Each slot of a 300 V motor's stator needs insulation between the steel and a coil side of fifty 1.32 mm wires. The slot is 150 mm long and widens from 6.3 mm at radius 53 to 10 mm at its floor at radius 74; the wires enter through a 3 mm mouth, which a strip 5.2 mm wide and 1.5 mm thick then closes, and the winding heads begin 6 mm from the steel. The winding is set in resin and may reach 155 °C, and 108,000 liners are used a year.

The slot's section is constant, so the liner can be an extruded channel, cut to length. PPSU stays stiff well above 155 °C.

The channel follows the slot with 0.05 mm of play and is open toward the mouth, where the wires are fed in. Its wall, 0.5 mm thick at the lips and in the floor but only 0.45 mm where the sides near the floor, leaves 5.2 mm between the lips, which is the width of the closing strip, and 8.9 mm at the floor.

Wires are most easily cut at the sharp ends of the steel. The liner is therefore 156 mm long and stands out 3 mm at each end, half the distance to the winding heads. Its floor corners are rounded by 0.3 mm inside.

The model, in OpenSCAD:

```openscad
// Slot liner. An insulating channel; its z counts from its front end.

$fn = 96;

SHEET_T = 0.5;
SHEETS = 300;
STACK = SHEET_T * SHEETS;
SLOT = [[50, 1.5], [52, 1.5], [53, 3.15], [74, 5]];  // radius and half width, from mouth to floor; the teeth are 3 wide
LINER_T = 0.5;
LINER_OUT = 3;

LINER_L = STACK + 2 * LINER_OUT;
LINER_BEND = 0.3;
LINER_PLAY = 0.05;
LINER = [SLOT[2] + [LINER_PLAY, -LINER_PLAY], SLOT[3] - [LINER_PLAY, LINER_PLAY]];  // radius and half width, at its lips and its fold

// One wall from its lip to the floor, with the bend between them.
function wall(lip, fold, radius) =
    let (
        lean = atan((fold[1] - lip[1]) / (fold[0] - lip[0])),
        centre = fold - radius * [1, tan(lean) + 1 / cos(lean)],
        steps = ceil($fn / 4)
    )
    concat([lip], [
        for (i = [0 : steps])
            let (a = (90 + lean) * (1 - i / steps))
            centre + radius * [cos(a), sin(a)]
    ]);

// A skin of the channel, from the lip at +y round to the lip at -y.
function skin(lip, fold, radius) =
    let (half = wall(lip, fold, radius))
    concat(half, [for (i = [len(half) - 1 : -1 : 0]) [half[i][0], -half[i][1]]]);

outside = skin(LINER[0], LINER[1], LINER_BEND + LINER_T);
inside = skin(LINER[0] - [0, LINER_T], LINER[1] - [LINER_T, LINER_T], LINER_BEND);

module liner() {
    linear_extrude(height = LINER_L)
        polygon(concat(outside, [for (p = inside) [p[0], -p[1]]]));
}

liner();
```
